Position first: x and y are from the column's middle, y to the rear. You are designing the support that holds a hose trough off a column's left rear corner. Two, set 1,090 mm apart in height, carry one trough; that makes 160 a year.

The column's mounting face is at y = 91.5, with M5 threads at x = -110 and -124. The trough's rear side is at y = 290.9, with M4 nuts at x = -360 and -430. Moving arms and their chain brackets sweep x = -282 to -213 up to y = 284, so the support must go round them.

Trough, chains and hoses weigh 210 N together, centred at x = -392, y = 208. Cables are tied along the upper support, and two earth leads with M6 lugs end on it. They earth the arms through the support and its foot to the column, so these joints must be bare metal.

The straight way from column to trough crosses the moving arms. So the stay goes back first, then sideways behind them: one flat piece, laser-cut from 19.05 mm 6061-T6, drilled, and painted grey except where it makes contact. A welded bracket would need a jig for the same bend.

Its inner edge runs at x = -197, 16 mm from the moving parts, and turns at y = 290.9, 7 mm behind them. Both legs are 40 mm wide. At the trough it narrows to 21 mm, and at the foot to 22, so that M4 x 25 and M5 x 30 screws reach through.

Each stay takes 105 N about 295 mm from its foot, or 31 N m. On 22 x 19.05² / 6 = 1,331 mm³ that is 23 MPa. Two M6 threads in the top face take the earth lugs. Both stays have them, so either fits either height. Paint under the lugs or the foot would cut the arms off from earth. So the foot's face, the face against the trough and a 14 mm spot round each M6 thread are masked and stay bare, on both stays.

The part in CadQuery (millimetres):

```python
"""Trough stay. Reaches round behind the moving arms; the upper one carries the arms' cables and their earth leads"""

import cadquery as cq

T15 = 1.52
T19 = 1.9
P19 = 19.05
PITCH = {3: 0.5, 4: 0.7, 5: 0.8, 6: 1, 8: 1.25, 10: 1.5, 12: 1.75, 16: 2, 20: 1.5}
TAP_DRILL = {3: 2.5, 4: 3.3, 5: 4.2, 6: 5, 8: 6.8, 10: 8.5, 12: 10.2, 16: 14, 20: 18.5}
CLEAR = {3: 3.4, 4: 4.5, 5: 5.5, 6: 6.6, 8: 9, 10: 11, 12: 13.5}
BACK_Y = 90
NOTCH_X = 154
COVER_REAR_X = 98
COVER_SCREW_X = 110
LANE_Y = (158, 258)
LANE_W = 62
TROUGH_Y = (LANE_Y[0] - LANE_W / 2 - T19, LANE_Y[1] + LANE_W / 2 + T19)
STAY_X = -197
STAY_W = 40
STAY_FOOT = 22
STAY_END = 21
STAY_SCREWS_X, STAY_NUTS_X, STAY_EARTHS_X = (-COVER_SCREW_X, -124), (-430, -360), (-266, -306)
STAY_EARTH_Y = TROUGH_Y[1] + 8


def tap(body, plane, points, m, depth):
    """Blind thread, drilled three pitches deeper."""
    return (
        body.copyWorkplane(plane).pushPoints(points).hole(m, depth)
        .copyWorkplane(plane).pushPoints(points).hole(TAP_DRILL[m], depth + 3 * PITCH[m])
    )


y0, y1, inner, foot_x, end_x = BACK_Y + T15, TROUGH_Y[1], STAY_X + STAY_W, -COVER_REAR_X - 3, STAY_NUTS_X[0] - 12
p = (
    cq.Workplane("XY", origin=(0, 0, -P19 / 2))
    .polyline([
        (foot_x, y0), (foot_x, y0 + STAY_FOOT), (STAY_SCREWS_X[1] - 10, y0 + STAY_FOOT),
        (inner, y0 + 2 * STAY_FOOT), (inner, y1 + STAY_W / 2), (inner - STAY_W / 2, y1 + STAY_W),
        (STAY_NUTS_X[1] + 30, y1 + STAY_W), (STAY_NUTS_X[1] + 11, y1 + STAY_END), (end_x, y1 + STAY_END),
        (end_x, y1), (STAY_X, y1), (STAY_X, y0 + 2 * STAY_FOOT), (-NOTCH_X, y0),
    ])
    .close()
    .extrude(P19)
    .edges("|Z")
    .fillet(3)
)
p = (
    p.copyWorkplane(cq.Workplane("XZ", origin=(0, y0, 0)))
    .pushPoints([(x, 0) for x in STAY_SCREWS_X])
    .hole(CLEAR[5], STAY_FOOT)
    .copyWorkplane(cq.Workplane("XZ", origin=(0, y1, 0)))
    .pushPoints([(x, 0) for x in STAY_NUTS_X])
    .hole(CLEAR[4], STAY_END)
)
p = tap(p, cq.Workplane("XY", origin=(0, 0, P19 / 2)), [(x, STAY_EARTH_Y) for x in STAY_EARTHS_X], 6, 11)

result = p
```
